- What it is: the rear half of a drone camera's housing. The camera tilts from level to 45° down, and this part sets both ends of that travel.
- Datum: middle of the tilt axis; X along it, Y up, Z backward, with the camera level.
- Front half: meets this one at z = 0. It has 1.1 mm dowels, 1.1 mm long, at x ±7.0, y -4.3, and holes for 1.4 mm screws at x ±6.3, y 0, 4 mm deep.
- Lens module between the halves: its back is at z 1.5. A ribbon 6 mm wide leaves it at y 3.8.
- Yoke: 4.2 mm bearings from x ±9.6, with room to ±12.3. A fixed bar joins them behind the camera, from z 7.0 to 8.8 and y -1.5 to 1.5.
- A thumb may push with 5 N on the lens, 7 mm from the axis, at either end of travel.
- Yearly number: 200,000.

The bar is only 7.0 mm behind the axis, so a square box would strike it when tilted. The back is therefore a barrel round the tilt axis, 6.55 mm in radius, and clears the bar at every angle. It is injection-moulded in ABS with 1.2 mm walls, parted on the axis through the trunnions.

Two lugs, 3 mm wide, reach out to 8.2 mm. One rests on the bar when the camera is level; the other meets it from below at 45°. A thumb gives 5 N x 7 mm = 35 N mm, or 4.6 N on a lug, 7.6 mm from the axis. That bends the lug at its root with about 6 MPa.

Screw heads sit in deep wells, 3.0 mm behind the seam, so 6 mm screws get 3 mm of thread in the front half and nothing stands out near the bar. A rib backs the module. The ribbon leaves through a slot of 6.4 x 1.0 mm. Two holes take the dowels.

With only a short hole for its dowel, each pad round these holes would be about 3.5 mm thick where the walls are 1.2 mm. It would leave a sink mark on the barrel and lengthen the cooling of every shot. So each pad has a second blind hole from the seam, 1.2 mm across at its mouth and 4.2 mm deep, at x ±7.7, y -2.5, and its dowel hole goes 2.5 mm deep, though the dowel is only 1.1 mm long. That leaves about 2.3 mm at the thickest, which cools in less than half the time. It is still nearly twice the wall, so a faint sink mark may remain on the barrel: look for it on the first mouldings, and hold the pressure longer if it shows.

The part in build123d (millimetres):

```python
"""Camera back. Drawn with its back up and its top toward +y."""

import math
from build123d import *

WALL, STOUT_WALL = 1.0, 1.2
RIB_DRAFT = 0.75
CLEAR_D = 1.6
BOSS_D = 3.2
WELL_D, WELL_BOSS_D = 3.1, 4.9  # counterbore for a screw head, and the boss round it
DOWEL_D = 1.1
DOWEL_L = 1.1
TILT = 45
CAMERA_HALF = 9.3
CAMERA_R = 6.6
CAMERA_DEPTH = 7.0
SENSOR_SIZE = (8.0, 8.0, 3.0)
TRUNNION_D, TRUNNION_X, CAMERA_SCREW_X, CAMERA_SEAT = 4.0, 12.1, 6.3, 3.0
BAR_Y = (7.0, 8.8)
BAR_HALF = 1.5
CAMERA_DOWEL = (7.0, -4.3)
PAD_CORE, PAD_CORE_D, PAD_CORE_L = (7.7, -2.5), 1.1, 4.2  # the blind hole that thins each dowel pad, this wide at its end
RIBBON_Z = 3.8
RIBBON_HALF = 3.0


def tan(degrees):
    return math.tan(math.radians(degrees))


def pair(x, y, *rest):
    """A place and its mirror image on the other side of x = 0."""
    return [(x, y, *rest), (-x, y, *rest)]


def outline(corners, z=0.0, inset=0.0):
    """A closed wire through anticlockwise corners (x, y, radius), moved inward by inset."""
    points, turns = [Vector(x, y, z) for x, y, _ in corners], []
    for k, (_, _, radius) in enumerate(corners):
        here = points[k]
        come, go = (here - points[k - 1]).normalized(), (points[(k + 1) % len(points)] - here).normalized()
        angle = math.atan2(come.cross(go).Z, come.dot(go))
        inward, way = Vector(0, 0, 1).cross(come + go).normalized(), math.copysign(1, angle)
        here += inward * (inset / math.cos(angle / 2))
        r = max(radius - way * inset, 0.3) if radius else 0
        run = r * math.tan(abs(angle) / 2)
        turns.append((here - come * run, here + inward * (way * r * (1 / math.cos(angle / 2) - 1)), here + go * run, r))
    edges = []
    for turn, following in zip(turns, turns[1:] + turns[:1]):
        if turn[3]:
            edges.append(Edge.make_three_point_arc(*turn[:3]))
        edges.append(Edge.make_line(turn[2], following[0]))
    return Wire(edges)


def prism(corners, z0, z1, inset=0.0, draft=0.0, ref=None):
    """A plan from z0 to z1, at its own size at height ref; a positive draft narrows it upward."""
    if not draft:
        return Solid.extrude(Face(outline(corners, z0, inset)), (0, 0, z1 - z0))
    ref = z0 if ref is None else ref
    return Solid.make_loft([outline(corners, z, inset + tan(draft) * (z - ref)) for z in (z0, z1)], ruled=True)


def oblong(x0, x1, y0, y1, r=0):
    (x0, x1), (y0, y1) = sorted((x0, x1)), sorted((y0, y1))
    return [(x0, y0, r), (x1, y0, r), (x1, y1, r), (x0, y1, r)]


def block(x0, x1, y0, y1, z0, z1):
    return prism(oblong(x0, x1, y0, y1), z0, z1)


def rib(x0, x1, y0, y1, root, tip):
    """A drafted rib, at these sizes at its tip."""
    return prism(oblong(x0, x1, y0, y1), root, tip, draft=math.copysign(RIB_DRAFT, tip - root), ref=tip)


def turned(profile, axis=Axis.Z):
    """A profile of (radius, height) turned about Z, or of (radius, x) about X."""
    points = [(r, 0, h) if axis == Axis.Z else (h, 0, r) for r, h in profile]
    return Solid.revolve(Face(Wire.make_polygon(points)), 360, axis)


def post(d, root, tip, draft=RIB_DRAFT):
    """A drafted round post, d across at its tip."""
    return turned([(0, root), (d / 2 + tan(draft) * abs(tip - root), root), (d / 2, tip), (0, tip)])


def bore(d, z0, z1):
    return post(d, z0, z1, 0)


def well(mouth, top):
    """Counterbore and clearance hole for a screw that bears one wall below top."""
    seat = top - WALL
    return turned([(0, mouth), (WELL_D / 2 + tan(RIB_DRAFT) * (seat - mouth), mouth), (WELL_D / 2, seat),
                   (CLEAR_D / 2, seat), (CLEAR_D / 2, top), (0, top)])


def across(profile, half=70.0):
    """A side view of (y, z), drawn through along x from -half to half."""
    return Solid.extrude(Face(Wire.make_polygon([(-half, y, z) for y, z in profile])), (2 * half, 0, 0))


def camera_half(inset, depth):
    """Half the camera's box, from the seam at z = 0."""
    return prism(oblong(-CAMERA_HALF, CAMERA_HALF, -CAMERA_R, CAMERA_R, 1.5), -inset, depth - inset, inset, 2, 0)


def trunnions():
    r = TRUNNION_D / 2
    return [Rot(0, 0, turn) * turned([(0, CAMERA_HALF - 0.8), (r, CAMERA_HALF - 0.8), (r, TRUNNION_X - 0.3), (r - 0.3, TRUNNION_X), (0, TRUNNION_X)], Axis.X)
            for turn in (0, 180)]


def dowel_pads(near, root):
    """In the camera's two lower corners, from near the middle out to the walls."""
    return [rib(s * (CAMERA_DOWEL[0] - 1.3), s * (CAMERA_HALF - 0.7), 0.7 - CAMERA_R, -near, root, 0) for s in (1, -1)]


def camera_barrel(inset):
    return camera_half(inset, CAMERA_DEPTH + 2) & turned([(0, -12), (CAMERA_R - 0.05 - inset, -12), (CAMERA_R - 0.05 - inset, 12), (0, 12)], Axis.X)


reach, lean = BAR_Y[0] + 1.2, Rot(TILT, 0, 0)
with BuildPart() as back:
    add([camera_barrel(0), *trunnions()])
    # Two lugs meet the yoke's bar: one level, one tilted
    add(across([(BAR_HALF, 5), (BAR_HALF, reach), (BAR_HALF + 1.3, reach), (BAR_HALF + 1.4, 5)], 1.5))
    corner = [(lean * Pos(0, -BAR_HALF, z)).position for z in (5, reach)]
    add(across([(corner[0].Y, corner[0].Z), (corner[0].Y, 0), (corner[1].Y - 0.1, 0), (corner[1].Y, corner[1].Z)], 1.5))
    add([camera_barrel(STOUT_WALL), block(-20, 20, -20, 20, -5, 0)], mode=Mode.SUBTRACT)
    add([pad & camera_barrel(0.5) for pad in dowel_pads(1.2, CAMERA_R)])
    add([Pos(x, y) * bore(DOWEL_D + 0.1, 0, DOWEL_L + 1.4) for x, y in pair(*CAMERA_DOWEL)], mode=Mode.SUBTRACT)
    with Locations(*pair(CAMERA_SCREW_X, 0)):
        add([post(WELL_BOSS_D + 0.4, CAMERA_R - 1, CAMERA_SEAT - STOUT_WALL), post(BOSS_D + 0.9, CAMERA_SEAT, 0)])
        add([Rot(180, 0, 0) * well(-CAMERA_R, WALL - CAMERA_SEAT), bore(CLEAR_D, 0, CAMERA_SEAT)], mode=Mode.SUBTRACT)
    # These come after the wells' bosses, which would fill part of them
    add([Pos(x, y) * post(PAD_CORE_D, 0, PAD_CORE_L) for x, y in pair(*PAD_CORE)], mode=Mode.SUBTRACT)
    add(rib(-0.6, 0.6, -2, 2, CAMERA_R - STOUT_WALL + 0.1, SENSOR_SIZE[2] / 2))
    add(block(-RIBBON_HALF - 0.2, RIBBON_HALF + 0.2, RIBBON_Z - 0.5, RIBBON_Z + 0.5, 1, CAMERA_R), mode=Mode.SUBTRACT)

result = back.part
```
